Seals a flat hatch on a robot's elbow against welding dust. Motor cables leave through the hatch, and it must come off without unplugging them. Datum: the hatch's lower left corner, seen from inside the housing.

- Hatch: 2 mm sheet, 128 × 104 mm, corners 8 mm; M4 screws at x 8, 64 and 120, y 8 and 96
- Housing opening: x 16 to 112, y 16 to 88, corners 12 mm
- Cable grommet at x 42, y 32, in a 25 mm hole; its inner lip is 29 mm across
- A 14 mm slot runs from the hatch's lower edge to the grommet hole; dust must not enter by it
- Stays on the housing when the hatch is removed
- Oil mist and grease; hand-tightened screws
- 400 a year

Grease and oil mist point to nitrile rubber. A flat sheet is enough, because both faces are flat, and a steel-rule die cuts outline, holes and window in one stroke. The 1 mm sheet is squeezed to 0.8 mm, which takes up small waves in the thin hatch.

The outline follows the hatch, and the window follows the housing's opening, leaving a band 16 mm wide. Six 4.5 mm holes clear the screws.

The slot would leak where it passes over the opening. There a tongue, 36 mm wide, rises from the lower band to y 27. A 29 mm round cut-out in it fits round the grommet's lip. The slot therefore has rubber behind it all the way up to the grommet, while the cables still pass through the window.

The sheet has an oil-resistant self-adhesive back, which keeps the gasket on the housing when the hatch comes off. The adhesive belongs on the face at z = 1; seen from that side, the tongue stands left of the middle. With adhesive on the other face, the gasket would go on mirrored and leave the slot open.

CAD program (build123d, mm):

```python
"""Hatch gasket. A tongue shuts the hatch's slot up to the grommet.

The hatch's lower left corner lies at x 36, y 88. The face at z = 0 meets the hatch, the one at z = 1 the housing.
"""

import math
from build123d import *

CLEAR = {3: 3.4, 4: 4.5, 5: 5.5, 6: 6.6, 8: 9, 10: 11, 12: 13.5}


def grid(us, vs):
    return [(u, v) for u in us for v in vs]


def oblong(u0, u1, v0, v1, radius=0):
    """An outline is a list of corners (u, v, radius), anticlockwise."""
    return [(u0, v0, radius), (u1, v0, radius), (u1, v1, radius), (u0, v1, radius)]


GASKET = 1
FAR_WINDOW, FAR_COVER, FAR_SCREWS = oblong(52, 148, 104, 176, 12), oblong(36, 164, 88, 192, 8), grid((44, 100, 156), (96, 184))
GROMMET_AT = (78, 120)
GROMMET = (25, 12)


def on(side, u=0, v=0, level=0, turn=0):
    """A place whose z points to a side such as "-Y"; its x is u, turned about z."""
    k = "XYZ".index(side[1])
    origin = [u, v]
    origin.insert(k, level)
    normal = [(i == k) * (1 if side[0] == "+" else -1) for i in range(3)]
    return Location(Plane(origin, (0, 1, 0) if k == 0 else (1, 0, 0), normal)) * Rot(0, 0, turn)


def closed(arcs):
    """The face inside a chain of corners and arcs (start, middle, end), joined by straight lines."""
    edges = []
    for arc, after in zip(arcs, arcs[1:] + arcs[:1]):
        if len(arc) == 3:
            edges.append(Edge.make_three_point_arc(*arc))
        if (after[0] - arc[-1]).length > 1e-6:
            edges.append(Edge.make_line(arc[-1], after[0]))
    return Face(Wire(edges))


def outline(corners, inset=0):
    """A polygon with rounded corners, drawn in by inset."""
    arcs = []
    for before, corner, after in zip(corners[-1:] + corners, corners, corners[1:] + corners[:1]):
        at = Vector(corner[:2])
        come, go = (at - Vector(before[:2])).normalized(), (Vector(after[:2]) - at).normalized()
        half = math.atan2(come.cross(go).Z, come.dot(go)) / 2
        inward = Vector(0, 0, 1).cross(come + go).normalized()
        at += inward * (inset / math.cos(half))
        radius = max(corner[2] - math.copysign(1, half) * inset, 0) if corner[2] else 0
        leg, rise = radius * abs(math.tan(half)), math.copysign(radius, half) * (1 / math.cos(half) - 1)
        arcs.append([at - come * leg, at + inward * rise, at + go * leg] if radius else [at])
    return closed(arcs)


def disc(d, at=(0, 0)):
    return Face(Wire.make_circle(d / 2, Plane((*at, 0))))


def prism(axis, shape, start, end, draft=0, edge=0):
    """An outline drawn along an axis from level start to end. It narrows by draft, and its far edge is rounded."""
    face = shape if isinstance(shape, Face) else outline(shape)
    side = "-+"[end > start] + axis
    if side in ("-X", "+Y", "-Z"):
        face = face.mirror(Plane.XZ)
    with BuildPart() as part:
        extrude(face if face.normal_at().Z > 0 else -face, abs(end - start), taper=draft)
        if edge:
            fillet(part.faces().filter_by(Plane.XY).sort_by(Axis.Z)[-1].edges(), edge)
    return on(side, level=start) * part.part


def rods(axis, d, places, start, end, draft=0, edge=0):
    return [prism(axis, disc(d, at), start, end, draft, edge) for at in places]


def cut(shapes):
    add(shapes, mode=Mode.SUBTRACT)


def plate(shape, thickness, *holes):
    """A flat blank on z = 0; holes are outlines, or (diameter, places)."""
    with BuildPart() as blank:
        add(prism("Z", shape, 0, thickness))
        for hole in holes:
            cut(rods("Z", *hole, -1, thickness + 1) if isinstance(hole, tuple) else prism("Z", hole, -1, thickness + 1))
    return blank.part


x, z = GROMMET_AT
with BuildSketch() as window:
    add(outline(FAR_WINDOW))
    cut(outline(oblong(x - 18, x + 18, 0, z - 5)))
    add(disc(GROMMET[0] + 4, GROMMET_AT))

result = plate(FAR_COVER, GASKET, (CLEAR[4], FAR_SCREWS), window.face())
```
